A pot-core choke stands on the floor of a power supply. A bolt through its centre would overheat in the magnetic field, so this part holds it down from above.

Datum: the centre of the choke's top face.
- Choke: 87 mm in diameter. Openings for leads and air begin 18 mm from the centre, front and rear, and must stay clear.
- Two pillars, M4, stand 50 mm to the left and right. Their tops are 4 mm up.
- Two rubber pads, 5 mm thick, lie on the choke 33 mm to the left and right; each is 12 mm wide and 30 mm from front to rear. Squeezed to 4 mm, each pushes up with about 400 N.
- The earthed cover is 15 mm up.
- Leads at several hundred volts, 20 to 40 kHz, pass close by.
- Up to 100 °C.
- 300 a year.

This is a beam on two pillars, pushed up by two pads. The pads sit 17 mm inside the pillars, so the bending moment is 400 N × 17 mm = 6.8 N·m.

I make the beam of glass-epoxy laminate, because live leads pass beside it and a strong high-frequency field is near. At 30 × 6 mm, the stress between the pads is 6,800 / 180 = 38 MPa, a small part of what the laminate bears. It will bow by a few tenths of a millimetre, which takes some of the squeeze off the pads.

The 30 mm width covers the pads and ends 15 mm from the centre, 3 mm short of the choke's openings. The length of 114 mm leaves 7 mm beyond each 4.5 mm hole's centre. The top is 10 mm up, so 5 mm remain for the screw heads under the cover.

The outline is routed from sheet, with 3 mm corners.

The part in FreeCAD (millimetres):

```python
"""Choke bar. Clamps the pot from outside, since the field in its gap would heat a centre bolt.

The origin is the centre of the bar's underside, 4 mm above the centre of the choke's top face.
"""

import FreeCAD as App
import Part
from FreeCAD import Vector

M4_CLEAR = 4.5
CHOKE_BAR = (114, 30)
CHOKE_BAR_T = 6
CHOKE_POSTS = [(-50, 0), (50, 0)]


def plate(size, thickness, corner, *holes):
    """A flat piece with round corners; holes are (points, diameter)."""
    length, width = size
    flat = Part.makeBox(length, width, thickness, Vector(-length / 2, -width / 2, 0))
    upright = [e for e in flat.Edges if abs(e.CenterOfMass.z - thickness / 2) < 1e-6]
    flat = flat.makeFillet(corner, upright)
    for points, d in holes:
        for x, y in points:
            flat = flat.cut(Part.makeCylinder(d / 2, thickness + 2, Vector(x, y, -1)))
    return flat


result = plate(CHOKE_BAR, CHOKE_BAR_T, 3, (CHOKE_POSTS, M4_CLEAR))
Part.show(result)
```
